Each wing half of a target drone needs a spar that closes it ahead of a hinged control surface and carries that surface's hinges; 300 are needed a year. It stands between a centre rib and a tip block 911 mm apart, and between flat skins whose inner faces are 21.4 mm apart at its hinge-side face and open by 0.2 mm per millimetre forward. Measured from the inner end, on mid-height, three 3 mm ribs arrive 8 degrees off square with tabs 8 mm high at 190, 442 and 695 mm, and four hinge leaves with tenons of 10 x 5 mm at 59, 340, 589 and 870 mm. A cross pin of 2 x 20 mm locks each tenon, its near side 3 mm from the leaf's shoulder. The hinge line lies 7.6 mm above mid-height, and the foot of each leaf rests on the spar 5 mm below mid-height. One hinge may carry 90 N in any direction, and rain reaches the hinge side.

The job is a long, lightly loaded strip with accurate slots, so I laser-cut it from birch plywood. The cross pins settle the thickness: at 3 mm the spar is held between leaf and pin. Up or down, the worst hinge puts 90 N on 10 x 3 mm of wood, only 3 MPa, and along the spar on 5 x 3 mm, 6 MPa. The load along the spar also twists the tenon in its slot with 90 x 7.6 = 684 N mm, which adds up to 14 MPa at the ends of the slot's long edges; plywood bears that edgewise. A pull to the rear is harder: it tips the leaf on its foot, and without help from the glue the pin carries 90 x 12.6 / 5 = 227 N. That is 12 MPa on the 9.8 x 2 mm of wood under its ends, enough to dent birch, but the shear round them through 3 mm of wood is only 3 MPa, so the pin doesn't shear its way through. The pull also bends the strip between the skins: the upper edge holds 77 N, 10.6 mm above the pin, and these 820 N mm put up to 56 MPa on the 9.8 x 3 mm of wood beside the slot. Three-ply birch bears about 65 MPa along its face grain but only about 10 MPa across it, so the strip must be cut with the face grain upright, not lengthwise.

The strip is 21.1 mm high with square-cut edges. That leaves 0.15 mm for glue at the hinge-side face, and the wedge that opens ahead of it fills with glue too. The rib slots are 3.65 mm wide for 3 mm ribs, because a square-cut slot must pass a plate that slants 8 degrees. The leaf slots are 0.2 mm larger than the tenons, so the leaves can settle in line on a straight wire while their glue sets. About 8 mm of wood stays above and below each of them. Varnish seals the exposed wood, and the glued edges stay bare.

The model, in CadQuery:

```python
"""Rear spar, laid flat.

x runs outward along the spar, from where the trailing edge meets the aircraft's centre line; the inner end lies at x = 98.2.
y is up from mid-height, and z = 0 is the middle of the thickness.
"""

import math
import cadquery as cq

HALF_SPAN = 1000
ROOT_TE = 45
TIP_TE = 186
WEDGE = 0.1  # slope of the flat rear faces
BOND = 0.15  # glue line
NOTCH_HALF = 78  # from the aircraft's centre line to the near face of the centre rib
PLY = 3
BAY_PLY = 4
PLAY = 0.2  # of tabs and slots
RIB_X = (270, 520, 770)
RIB_TAB = 8
BAY_OUT = NOTCH_HALF + BAY_PLY
TIP_BLOCK_X = 984
HINGE_V = 101
LEAF_REACH = 5
LEAF_L = 16
LEAF_PLAY = 0.4
LEAF_TENON = (10, 5, 7.5)
HINGE_U = [165 + 265 * k for k in range(4)]
TE_SWEEP = math.atan2(TIP_TE - ROOT_TE, HALF_SPAN)
SLOPE = WEDGE / math.cos(TE_SWEEP)  # of the flat rear faces, square to the hinge
REAR_SPAR_V = HINGE_V + LEAF_REACH
WING_LEAF_U = [u - (-1) ** k * (LEAF_L + LEAF_PLAY) / 2 for k, u in enumerate(HINGE_U)]


def hinge_u(x, v):
    """How far along the trailing edge the span station x lies, v ahead of that edge."""
    return (x + v * math.sin(TE_SWEEP)) / math.cos(TE_SWEEP)


def slot_width(thickness, through, sweep):
    """Of a square-cut slot for a plate that crosses at a slant."""
    return thickness / math.cos(sweep) + through * math.tan(sweep) + PLAY


start, end = hinge_u(BAY_OUT, REAR_SPAR_V + PLY), hinge_u(TIP_BLOCK_X, REAR_SPAR_V)
result = (
    cq.Workplane("XY")
    .moveTo((start + end) / 2, 0)
    .rect(end - start, 2 * (SLOPE * REAR_SPAR_V - BOND))
    .pushPoints([(hinge_u(x, REAR_SPAR_V + PLY / 2), 0) for x in RIB_X])
    .rect(slot_width(PLY, PLY, TE_SWEEP), RIB_TAB + PLAY)
    .pushPoints([(u, 0) for u in WING_LEAF_U])
    .rect(LEAF_TENON[0] + PLAY, LEAF_TENON[1] + PLAY)
    .extrude(PLY / 2, both=True)
)
```
